Please design the right-hand outer wall of a benchtop muffle furnace, 3,600 a year. People can touch it, so it must stay below 60 °C in a 25 °C room. Fan air, warmed by about 27 K, flows behind it toward the rear and must not escape at the side.

Datum: middle of the outside face; "in" means toward the furnace's centre.

- Base below and top cover above: 202.5 mm away. Front and rear planes: 255 mm away.
- Cross-members at front and rear, top and bottom, end 36 mm in.
- Top cover screws: 27 mm in, 197 mm to front and rear.
- Front and rear cover screws: 27 mm in, 113 mm up and down.
- An upright latch post stands in the front plane beside this wall. Its round-ended tab, 18 mm high, reaches from 36 to 23 mm in, centred 46.5 mm below the middle. The latch pulls the post forward with 350 N.
- The chamber's casing, lowered in from above, passes 38 mm in.

This wall is both skin and frame. I make it a shallow tray from one 1.5 mm sheet of DC01 steel: a plain face of 405 × 510 mm with a flange on all four edges. It is laser-cut, folded, welded into the case and powder-coated.

The face has no openings, so the cooling air stays behind it until it reaches the rear.

The flanges are 36 mm deep. There they meet the cross-members edge to edge for welding, and they still leave 2 mm for the casing to pass on its way down. They also keep the large face flat and take the covers' screws in 3.2 mm holes: two in the top flange and two each at front and rear.

The front flange has a notch 19 mm high and 13.5 mm deep for the latch post's tab. That leaves 0.5 mm round the tab, close enough to weld, so the flange helps the post against the latch's pull.

The model, in OpenSCAD:

```openscad
// Right side.

$fn = 96;

WIDTH = 490;
DEPTH = 510;
TOP = 570;
DECK = 165;
SHEET = 1.5;
RELIEF = 0.5;  // at the corners of folded trays
SEAM = 0.2;
FLANGE = 36;
SHELL_H = TOP - DECK;
SHELL_Z = (TOP + DECK) / 2;
PILOT = 3.2;
COVER_SCREWS = [for (j = [-1, 1]) [218, j * 197]];
PANEL_SCREWS = [for (z = [-113, 113]) [218, z]];
KEEPER_Z = 321;
POST_TAB = [26, 18];
eps = 0.01;


// A round hole through a wall, along z.
module hole(d, reach = 4 * SHEET) {
    cylinder(d = d, h = 2 * reach, center = true);
}


// A slot along x, by its overall size.
module slot(size) {
    hull()
        for (i = [-1, 1])
            translate([i * (size[0] - size[1]) / 2, 0])
                circle(d = size[1]);
}


// A rectangle on the x axis with its two lower corners rounded.
module trough(w, h, r) {
    hull() {
        for (i = [-1, 1])
            translate([i * (w / 2 - r), r])
                circle(r);
        translate([-w / 2, h - 1])
            square([w, 1]);
    }
}


// Section of a sheet folded up at both ends; the inside radius is one thickness.
module folded(span, h, t = SHEET) {
    difference() {
        trough(span, h, 2 * t);
        translate([0, t])
            trough(span - 2 * t, h, t);
    }
}


// Two opposite walls and the floor between them; the walls run on past the corner reliefs.
module fold_pair(span, length, h, short) {
    relief = 2 * SHEET + RELIEF;
    linear_extrude(length - 2 * relief, center = true)
        folded(span, h);
    linear_extrude(length - 2 * short, center = true)
        for (i = [-1, 1])
            translate([i * (span - SHEET) / 2 - SHEET / 2, relief])
                square([SHEET, h - relief]);
}


// A folded tray on z = 0 with closed corners.
module tray(w, d, h) {
    rotate([90, 0, 0])
        fold_pair(w, d, h, SHEET + SEAM);
    rotate([90, 0, 90])
        fold_pair(d, w, h, 0);
}


// Origin in the middle of the skin.
module side_panel() {
    difference() {
        rotate([0, -90, 0])
            tray(SHELL_H, DEPTH, FLANGE);
        translate([-WIDTH / 2, 0, 0]) {
            for (p = COVER_SCREWS)
                translate([p[0], p[1], SHELL_H / 2])
                    hole(PILOT);
            for (p = PANEL_SCREWS, i = [-1, 1])
                translate([p[0], i * DEPTH / 2, p[1]])
                    rotate([90, 0, 0])
                        hole(PILOT);
        }
    }
}


difference() {
    side_panel();
    // takes the latch post's tab
    translate([-FLANGE, -DEPTH / 2 - eps, KEEPER_Z - SHELL_Z])
        rotate([-90, 0, 0])
            linear_extrude(SHEET + 2 * eps)
                slot([for (size = POST_TAB) size + 2 * RELIEF]);
}
```
